Please design the spring that starts a winch's brake. It twists a cam against a disc on the same shaft, and the load does the rest. We build 4,000 winches a year.

Cam and disc face each other 43 mm apart, or 44 mm with the brake released. Each has a 1.5 mm hole parallel to the shaft, at least 6 mm deep. Seen along the shaft from the disc's end and measured from its axis, they lie at x = 8.5 mm, with y = -5.5 mm in the cam and +5.5 mm in the disc.

With the brake on, the spring must give at least 100 N mm. Releasing it turns the cam 36° further against the spring, clockwise in the same view, and the torque should rise by no more than a quarter. The shaft is 13.94 mm across; round the spring is a 24 mm bore that turns separately and must not be touched. Temperatures can reach 190 °C.

A small rise in torque over 36° calls for a soft spring wound up a long way. I choose 1.2 mm spring steel wire in 12 coils of 17 mm mean diameter, as wound up in place. Its rate is 206,000 x 1.2⁴ / (64 x 17 x 12) = 33 N mm per radian.

Wound up 230°, it gives 131 N mm. Release adds 36°, or 16%. Bending stress is then about 32 x 152 / (π x 1.2³) = 900 MPa, moderate for such wire when cold. How far it relaxes at 190 °C is to be tested.

Once wound up in place, the coils are 15.8 mm inside and 18.2 mm outside. They clear the shaft by 0.9 mm, and the shaft stops them from wandering into the outer bore. A pitch of 2.4 mm, twice the wire, keeps neighbouring coils from rubbing.

Each end curves out of the coil into a straight leg along the shaft. The legs enter their holes by 4.4 mm and still hold when the gap opens by 1 mm. The spring is bent from one length of wire and blackened.

The program draws it wound up in place. Made to that shape, it would give no torque there. It must be coiled right-handed with 12 - 230/360 = 11.36 coils of 17 x 12 / 11.36 = 17.96 mm mean diameter, then wound up 230° as it is fitted.

The part in CadQuery (millimetres):

```python
"""Brake spring, drawn wound up in place, not as coiled. z runs from cam to disc; the cam's face is at z = -7.1."""

import cadquery as cq

WIRE_D = 1.2
COIL_R = 8.5
COILS = 12
COIL_PITCH = 2.4
LEG_BEND = 5.5
LEG_L = 5
SPRING_HOLES = [(COIL_R, -LEG_BEND), (COIL_R, LEG_BEND)]

height = COILS * COIL_PITCH
coil = cq.Wire.makeHelix(COIL_PITCH, height, COIL_R).Edges()[0]
edges = [coil]
for start, tangent, hole, z in (
    (coil.startPoint(), coil.tangentAt(0) * -1, SPRING_HOLES[0], -LEG_BEND),
    (coil.endPoint(), coil.tangentAt(1), SPRING_HOLES[1], height + LEG_BEND),
):
    arc = cq.Edge.makeTangentArc(start, tangent, cq.Vector(*hole, z))
    leg = cq.Edge.makeLine(arc.endPoint(), arc.endPoint() + arc.tangentAt(1) * (LEG_L + 1))
    edges += [arc, leg]
wire = cq.Wire.assembleEdges(edges)

spring = (
    cq.Workplane(cq.Plane(origin=leg.endPoint(), normal=leg.tangentAt(1)))
    .circle(WIRE_D / 2)
    .sweep(cq.Workplane(obj=wire), transition="transformed")
)

result = spring
```
